- Job: nose cap of a folding lift rotor; it spins at up to 14,100 rpm and faces a 25 m/s airstream when stopped.
- Datum: the motor's front face, z forward, in mm.
- Hub: a bar 88 long with round ends, 22 wide, z 0 to 12. It is bonded to the cap.
- Centre screw: M5, head 8.5 across, on top of the hub. It is driven from the front once the cap is on.
- Blades: hinged in the hub 38 from the axis at z 6, in forks 10 wide. They fold back by 76°.
- Motor: 48 diameter, below z 0.
- Fixed ring behind: 72 diameter, its front edge at z −16. The motor's cooling air leaves between ring and cap, and the two should look like one body.

The yearly need is 24.

Speed first: at 34.4 mm radius and 14,100 rpm the rim moves at 51 m/s, and a nylon ring sees only about 2.5 MPa of hoop stress. Sintered PA12 is therefore strong enough, light, and free to take an awkward shape.

The dome starts 68.8 mm across at z −13.5. That is slightly less than the ring and 2.5 mm ahead of it, so the air has a gap all round. It closes to a blunt tip at z 38 with a wall of about 1.3 mm.

The hub is longer than the dome is wide, so it slides in sideways through a slot of 22.2 x 12.2 mm and is glued there. A 12 mm hole through the tip lets the screw and its key in.

Webs 5 mm thick fair the hub's projecting ends above and below. Between them, 12 mm slots give the blades room to fold back.

The part in build123d (millimetres):

```python
"""Spinner dome. The motor's front face lies at z = HUB_Z = 49 here, not at 0; x runs along the hub."""

import math
from build123d import *

SIDES = (1, -1)  # opposite sides of the axis
BOND = 0.1  # glue line
SEAM = (0.6, 0.3)  # width and depth of the two decorative grooves down the flank
CRADLE_Z = (11.5, 15)
MOTOR = (48, 34, 38)
DOME = [(34.4, 35.5), (31, 55), (23, 73), (11, 85), (6.5, 87)]
GUSSET = ((32, 37), (41, 49), (41, 61), (21, 73))  # the outline of the webs under and over each lug
HUB_Z = CRADLE_Z[1] + MOTOR[1]
HUB_T = 12
HUB_W = 22
HUB_SLOT = 10
HINGE_Z = HUB_Z + HUB_T / 2


def block(x0, x1, y0, y1, z0, z1):
    return Solid.make_box(abs(x1 - x0), abs(y1 - y0), abs(z1 - z0), Plane((min(x0, x1), min(y0, y1), min(z0, z1))))


def rod(start, end, d):
    start, end = Vector(start), Vector(end)
    return Solid.make_cylinder(d / 2, (end - start).length, Plane(start, z_dir=end - start))


def rod_z(x, y, z0, z1, d):
    return rod((x, y, z0), (x, y, z1), d)


def domed(curve, wall=0.0):
    """A solid about z whose flank is a curve through (radius, z), from the base to the tip; with wall, the room inside it."""
    way = math.copysign(1, curve[-1][1] - curve[0][1])
    shrink = [k / (len(curve) - 1) for k in range(len(curve))]
    points = [(max(r - wall * math.cos(f * 1.1), 0) if r else 0, z - way * wall * math.sin(f * math.pi / 2)) for (r, z), f in zip(curve, shrink)]
    base = curve[0][1] - way * bool(wall)
    corners = [points[-1], (0, points[-1][1]), (0, base), (points[0][0], base), points[0]]
    with BuildPart() as part:
        with BuildSketch(Plane.XZ):
            with BuildLine():
                Spline(*points)
                Polyline(*dict.fromkeys(corners))
            make_face()
        revolve(axis=Axis.Z)
    return part.part


def dome_seam(curve):
    """The groove down the +x flank of a dome."""
    width, depth = SEAM
    return (domed(curve) & block(1, 50, -width / 2, width / 2, curve[0][1], curve[-1][1])) - domed(curve, depth)


with BuildPart() as dome:
    add(domed(DOME))
    with BuildSketch(Plane.XZ.offset(HUB_SLOT / 2 + 1), Plane.XZ.offset(-HUB_W / 2)):
        Polygon(*GUSSET, *((-x, z) for x, z in GUSSET[::-1]), align=None)
    extrude(amount=(HUB_W - HUB_SLOT) / 2 - 1)
    add(domed(DOME, 1.3) - rod_z(0, 0, HUB_Z + HUB_T, 100, 15), mode=Mode.SUBTRACT)
    add([rod_z(0, 0, HUB_Z, 100, 12), block(-50, 50, -HUB_W / 2 - BOND, HUB_W / 2 + BOND, HUB_Z - BOND, HUB_Z + HUB_T + BOND)], mode=Mode.SUBTRACT)
    add([block(side * 20, side * 50, -HUB_SLOT / 2 - 1, HUB_SLOT / 2 + 1, HUB_Z - 6, HINGE_Z) for side in SIDES] + [Rot(0, 0, side * 90) * dome_seam(DOME) for side in SIDES], mode=Mode.SUBTRACT)

result = dome.part
```
